A robot vacuum's drive wheel hangs on a swing arm, and this pin is the arm's pivot. Counted along its axis from the arm's outer face, the pin sits fast in the arm's 4.97 mm eye from 2 to 10 mm, behind a tapered mouth that is 5.6 mm wide, crosses a 0.2 mm gap, and turns in a 5.15 mm bore of the plastic wheel frame from 10.2 to 30.5 mm. The arm swings 25 degrees; its spring pulls with 13 N, and a jammed wheel adds up to 24 N. The pin must not work its way out, yet must come out for repair. Some dust and damp reach it. At two per robot, 60,000 are needed a year.

At 60,000 a year a headed pin costs little, since it is formed from wire with almost no waste. Cold-heading steel C10C, zinc plated, is strong enough: 13 + 24 = 37 N on a 5 mm shank is only about 2 MPa in shear.

The 5 mm shank is a press fit in the arm's eye and has 0.15 mm of play in the frame. A head 7 mm across and 1.6 mm thick bears on the arm's outer face and sets the depth.

At the other end a groove 4 mm in diameter and 0.75 mm wide takes a standard DIN 6799 clip, which can be pulled off for repair. It begins 30.7 mm from the head, so the clip stays 0.2 mm clear of the frame and the arm swings freely. The shank ends 2.4 mm past the start of the groove, with a small chamfer to lead it into the bores.

The model, in FreeCAD:

```python
"""Pivot pin."""

import FreeCAD as App
import Part
from FreeCAD import Vector

ARM_X = 124
PIVOT_D = 5
EYE_L = 10
END_PLAY = 0.2
FRAME_X = 103.5


def turned(profile):
    """A profile of (r, z) revolved about the Z axis."""
    points = [Vector(r, 0, z) for r, z in profile]
    face = Part.Face(Part.makePolygon(points + points[:1]))
    return face.revolve(Vector(0, 0, 0), Vector(0, 0, 1), 360)


HEAD_D, HEAD_H = 7, 1.6
PIVOT_GROOVE = (4, ARM_X + EYE_L - FRAME_X + END_PLAY, 0.75)  # DIN 6799: diameter, distance from the head, width
PIVOT_PIN_L = PIVOT_GROOVE[1] + 2.4


def headed_pin(d, length, groove):
    """Its head bears on z = 0, and its shank points to -z."""
    root, start, width = groove
    pin = turned([(0, HEAD_H), (HEAD_D / 2 - 0.3, HEAD_H), (HEAD_D / 2, HEAD_H - 0.3), (HEAD_D / 2, 0), (d / 2, 0), (d / 2, 0.5 - length), (d / 2 - 0.3, -length), (0, -length)])
    return pin.cut(turned([(root / 2, -start), (d, -start), (d, -start - width), (root / 2, -start - width)]))


result = headed_pin(PIVOT_D, PIVOT_PIN_L, PIVOT_GROOVE)
Part.show(result)
```
